Two steel strikers under a centrifuge's lid drop through slots in the painted deck to reach the lock below. Each slot needs a lining that protects the paint and keeps spilt liquid from running down onto the lock and its switches.

Take the slot's centre on the deck's top face as datum. The slot is 13 mm wide and 44 mm long, front to back, with round ends, in 2 mm sheet. The striker is 4 mm thick and central in the width. Shut, it stands from 13 mm in front of the datum to 9.5 mm behind it. As the lid swings down, its foot enters up to 17.1 mm in front. The shut lid's underside is 8 mm above the deck.

The lining is fitted from above, by hand, with the housing already in place. It meets water and 70% ethanol. With two per machine we need 3,000 a year.

A lining that goes in from above and stays put without access from below can be a snap-in rubber ring. EPDM stands water and ethanol, and it is soft enough to spare both striker and paint.

The neck is 12.8 × 43.8 mm, 0.1 mm clear of the slot all round. Under the deck it widens to a bead of 14 × 45 mm, which catches 0.5 mm of sheet on every side. The bead tapers at 25° toward its lower end, so a thumb can push it through.

Above the deck the ring is a kerb 7 mm high. Liquid has to rise that far before it enters, and 1 mm remains under the shut lid. The kerb measures 30 × 54 mm and covers the slot's cut edge by at least 5 mm. Its top edge is rounded.

The opening is 7 × 38 mm. That leaves 1.5 mm on each side of the striker and more than 1 mm in front of its foot as it swings in.

The model, in build123d:

```python
"""Slot surround."""

from build123d import *

CUT = Mode.SUBTRACT
SKIN = 2
outside = (30, 54, 9)
height = 7
hole = (12.8, 43.8, 6.3)
opening = (7, 38, 3)

with BuildPart() as ring:
    with BuildSketch():
        RectangleRounded(*outside)
    extrude(amount=height)
    fillet(ring.edges().group_by(Axis.Z)[-1], 3.5)
    with BuildSketch():
        RectangleRounded(*hole)
    extrude(amount=-SKIN)
    with BuildSketch(Plane.XY.offset(-SKIN)):
        RectangleRounded(hole[0] + 1.2, hole[1] + 1.2, hole[2] + 0.6)
    extrude(amount=-2, taper=25)
    with BuildSketch():
        RectangleRounded(*opening)
    extrude(amount=height, both=True, mode=CUT)

result = ring.part
```
